- One of two equal plates, 10 mm apart, that hold a drone propeller's two folding blades between them.
- Datum: rotor axis; everything lies on one line through it.
- The motor's face has a centring pilot, 12 across and 2.5 high, and two M4 threads at ±10.5. Windows in the face, from 17 to 32 off the axis, take the washers and screw heads under the lower plate.
- The blades pivot at ±27 on steel bushes. Each bush has a spigot, 6.97 across and 2.7 long, that enters the plate. A 9 mm washer lies outside it.
- Each blade pulls outwards with 1,900 N at 6,000 rpm, shared by the two plates.
- The blades must swing about 100 degrees each way.
- Every flight loads it from nothing to full, in spray.
- Twelve to a drone, so 6,000 a year.

Each plate takes 950 N from either end, and the pull runs straight through the middle. The weakest section is beside the pilot hole: (22 - 12.05) × 3 = 30 mm², so 32 MPa. At a pivot it is 950 / 45 = 21 MPa. That is low for 7075-T6, and I want it low, because the load returns at every flight and a blade may strike something.

The plate is 3 mm thick, so the 2.7 spigot stays just below its outer face and the washer clamps the bush and plate solid. The pilot, at 2.5, doesn't reach through either, and one shape serves above and below.

The pilot centres the lower plate, and the bushes' spigots keep the upper one in line with it. The pilot hole is 12.05, which leaves 0.025 mm all round. A hole of 12.3 would leave 0.15, and the M4 screws, with 0.1 in their 4.2 holes, would stop the plate first. A propeller of about 0.12 kg that sits 0.1 mm off the axis shakes the motor with 0.12 × 0.0001 × 628² = 5 N at 6,000 rpm. At 0.025 mm it is 1.2 N.

The laser cuts the outline, 74 by 22 with round ends, and the pilot hole, which is left small for reaming. The round ends leave 6.5 mm of metal beyond each pivot hole. The pivot holes, first at 6.8 mm, and the screw holes, 4.2, are drilled in a jig. The pivot holes are then reamed to 7 H7, because the spigots need a close, round fit: they have only 0.03 mm of play, and a drill alone can cut wider than that and out of round. The pilot hole is reamed to 12.05 in the same jig. The plate is then tumbled and anodised.

CAD program (CadQuery, mm):

```python
"""Blade clamp."""

import cadquery as cq

PILOT_D, PILOT_PLAY = 12, 0.05  # closer than the screws' play, so that the pilot centres the plate
CLAMP_L, CLAMP_W, CLAMP_T, CLAMP_HOLE = 74, 22, 3, 4.2
HUB_SCREW_R = 10.5
PIVOT_R = 27
SPIGOT_D = 7
PIVOT_HOLES, BELL_TAPS = ([(side * r, 0) for side in (1, -1)] for r in (PIVOT_R, HUB_SCREW_R))

clamp = (
    cq.Workplane("XY")
    .slot2D(CLAMP_L, CLAMP_W)
    .circle((PILOT_D + PILOT_PLAY) / 2)
    .extrude(CLAMP_T)
)
for d, places in ((CLAMP_HOLE, BELL_TAPS), (SPIGOT_D, PIVOT_HOLES)):
    holes = cq.Workplane("XY").pushPoints(places).circle(d / 2).extrude(CLAMP_T)
    clamp = clamp.cut(holes)

result = clamp
```
